The drone's nose needs a cover, 5,000 a year. It hides the video transmitter and serves as the stop for the camera's tilt. Origin at the ball's centre, y aft, z up.

Below it is a metal plate, top at z −4, with a soft strip along its edge up to z −2.5. Screws of 2.2 mm come up through the plate at (±14, −71) and (±21, −30). The strip's stud, 5.2 mm across, stands at (0, −85). The strip has 4.5 mm holes round the two rear screws. At its front corners, ahead of y −74, pads slope up from x ±19.8 at z −2.5 to z 0.5 further out. Beside the cover, from x ±24 outward and from y −64 to −56, its two buffers stand up to z 4.6. A rod of the cage comes from ahead at z 0.2 and ends against each buffer; it takes the room from x ±23.7 outward.

The camera head tilts about y −52, z 19.7 and is 29.6 mm wide. Its two stop faces lie 12.1 mm from that axis and must land on the cover. A fork holds the head and comes up through the cover: 34 mm across and 9.4 mm long at y −52. An antenna of 2.6 mm rises at (0, −28.6). Wires enter from behind, and two leads go on up into the head at (0, −45).

Stay within x ±27, ahead of y −20.5 and behind y −95. It gets knocked in play.

The stop faces set the roof: 19.7 − 12.1 puts it at z 7.6, flat, with landing room ahead of and behind the fork. I mould the cover in PC-ABS, which is tough and gives a good surface. Walls are about 1 mm, and the sides lean in toward the roof, so it leaves the mould freely.

Four bosses run down to the plate and take the screws from below. No screw shows on top, and the soft strip isn't crushed, since the bosses and not the rim set the height. One opening of 34.6 × 10 mm passes the fork, with a bay behind it for the head's leads, and a round hole steadies the antenna. The rear wall has a notch for the wires.

A low tongue carries the nose forward to y −89 over the strip's stud. Inside corners are rounded 0.5 mm where the walls meet the roof, since a sharp corner would start a crack in a knock.

The part in CadQuery (millimetres):

```python
"""Canopy."""

from math import radians, tan
import cadquery as cq

DRAFT, LONG_DRAFT = 1, 0.6
WALL = 1
ROOT_R = WALL / 2                                       # inside corners between walls
PILOT_D = 1.8
CLEAR_D = 2.4
BOSS_D = 4.5
UP = cq.Vector(0, 0, 1)
SIDES = (1, -1)
PLATE_TOP = -4
POD_ROOT = (21, -30)
NOTCH_H = 6.5
ANTENNA_AT = (0, -28.6)
ANTENNA_D = 2.6
CANOPY = [(-2.5, [(20, -83), (23.3, -76.5), (23.9, -58), (23.9, -27), (21.5, -21.2)]),
          (0.7, [(19.8, -81.8), (22.9, -75.8), (23.5, -58), (23.5, -27), (21.3, -21.3)]),
          (4.8, [(17, -74.2), (20.6, -70.5), (22.4, -58), (22.4, -27), (20.5, -21.5)]),
          (7.6, [(14.8, -67.5), (17.3, -65), (18.8, -58), (18.8, -27), (17.5, -21.7)])]
CANOPY_INSIDE = [(1, 0.95), (0.6, 0.95), (0.6, 0.95), (0.9, 0.3)]
CANOPY_RIM = CANOPY[0][0]
TONGUE, TONGUE_Z, TONGUE_HEEL = [(-80.6, 10, 1.2), (-89, 7.3, -3.2)], -5.2, -83.6    # y, half width, top
STUD_Y = -85
STUD_D = 5.2
CANOPY_BOSS, CORNER_NOTCH, CORNER_END = (14, -71), [(19.2, -3), (22.6, 0.6), (26, 0.6), (26, -3)], -74
PIVOT_Y = -52
SEAM_Y = -8
CHEEK_X = 15.35
CHEEK_T = 1.5
CHEEK_W = 9.4


def slope(angle):
    return tan(radians(angle))


def both(half):
    """A whole outline from its right half."""
    return half + [(-x, y) for x, y in reversed(half)]


def inset(points, by):
    """An anticlockwise polygon, moved inward."""
    corners = [cq.Vector(*p) for p in points]
    normals = [UP.cross(b - a).normalized() for a, b in zip(corners, corners[1:] + corners)]
    moved = [p + (m + n) * (by / (1 + m.dot(n))) for p, m, n in zip(corners, normals[-1:] + normals, normals)]
    return [(p.x, p.y) for p in moved]


def tiers(rows, plane=cq.Plane.XY()):
    """A faceted solid through rows of (height, polygon)."""
    wires = [cq.Wire.makePolygon([plane.toWorldCoords((x, y, z)) for x, y in points], close=True) for z, points in rows]
    return cq.Workplane(obj=cq.Solid.makeLoft(wires, True))


def pilot(at, depth):
    """Pilot hole with its lead-in."""
    profile = [(0, -0.1), (CLEAR_D / 2, -0.1), (PILOT_D / 2, 0.4), (PILOT_D / 2 - depth * slope(LONG_DRAFT), depth), (0, depth)]
    return cq.Workplane("XZ", origin=at).polyline(profile).close().revolve(360, (0, 0), (0, 1))


def canopy_form(part=0):
    """The canopy's skin; with part = 1 the room inside it."""
    return tiers([(z - down * part, [(x, min(y, half[-1][1] - WALL * part)) for x, y in inset(both(half), within * part)])
                  for (z, half), (down, within) in zip(CANOPY, CANOPY_INSIDE)])


def tongue_form(wall=0):
    (y0, w0, z0), (y1, w1, z1) = TONGUE
    rows = [(y0 + wall, w0, z0 + wall * 0.52), (y1 + wall, w1 + wall * 0.32, z1 + wall * 0.52)]
    return tiers([(-y, [(-w + wall, TONGUE_Z - wall), (w - wall, TONGUE_Z - wall),
                        (w - wall - 0.3, z - 1.15 * wall), (-w + wall + 0.3, z - 1.15 * wall)]) for y, w, z in rows],
                 cq.Plane.XZ())


def corner_notch(side):
    return (
        cq.Workplane("XZ", origin=(0, CORNER_END, 0))
        .polyline([(side * x, z) for x, z in CORNER_NOTCH]).close()
        .extrude(90 + CORNER_END)
    )


def window(y, width, length, r):
    """A round-cornered opening through the roof."""
    return cq.Workplane("XY", origin=(0, y, 4)).rect(width, length).extrude(5).edges("|Z").fillet(r)


bosses = [(side * x, y, PLATE_TOP) for side in SIDES for x, y in (CANOPY_BOSS, POD_ROOT)]
boss_r = (BOSS_D - 0.2) / 2
pegs = [cq.Solid.makeCone(boss_r, boss_r + 12 * slope(DRAFT), 12, cq.Vector(*at), UP) for at in bosses]
below_rim = cq.Workplane("XY", origin=(0, -55, PLATE_TOP)).box(60, 70, CANOPY_RIM - PLATE_TOP, centered=(True, True, False))
posts = cq.Workplane(obj=cq.Compound.makeCompound(pegs)).intersect(canopy_form(0.5).union(below_rim))

room = canopy_form(1)
back = room.edges().filter(
    lambda e: e.Center().y >= CANOPY[-1][1][-1][1] - 1.3 * WALL and e.BoundingBox().zlen > WALL
)
room = room.faces(">Z").edges().add(back).fillet(ROOT_R)

tongue_room = (
    tongue_form(WALL)
    .edges().filter(lambda e: e.Center().z > TONGUE_Z - WALL / 2 and e.Center().y < TONGUE[0][0])
    .fillet(ROOT_R)
)

heel = (
    cq.Workplane("XY", origin=(0, TONGUE_HEEL, TONGUE_Z - 1))
    .box(24, -70 - TONGUE_HEEL, CANOPY_RIM - TONGUE_Z + 1, centered=(True, False, False))
)
canopy = (
    tongue_form()
    .cut(heel)
    .union(canopy_form())
    .cut(room)
    .cut(tongue_room)
    .union(posts)
)

canopy = (
    canopy
    .cut(window(PIVOT_Y, 2 * (CHEEK_X + CHEEK_T) + 0.9, CHEEK_W + 0.6, 0.6))
    .cut(window(PIVOT_Y + 6, 9, 8, 2))
    .cut(window(PIVOT_Y + SEAM_Y + 1.5, 3.6, 6, 1))    # clears the gate marks under the head
    .cut(cq.Workplane("XY", origin=(*ANTENNA_AT, 4)).circle(ANTENNA_D / 2 + 0.3).extrude(5))    # steadies the antenna
)

for side in SIDES:
    canopy = canopy.cut(corner_notch(side))
back_notch = (
    cq.Workplane("XY", origin=(0, -22, CANOPY_RIM - 1))
    .rect(16, 4)
    .extrude(PLATE_TOP + NOTCH_H - CANOPY_RIM + 1, taper=3)
)
stud_hole = cq.Workplane("XY", origin=(0, STUD_Y, TONGUE_Z)).circle((STUD_D + 0.2) / 2).extrude(8)
canopy = canopy.cut(back_notch).cut(stud_hole)
for at in bosses:
    canopy = canopy.cut(pilot(at, 7.4))

result = canopy
```
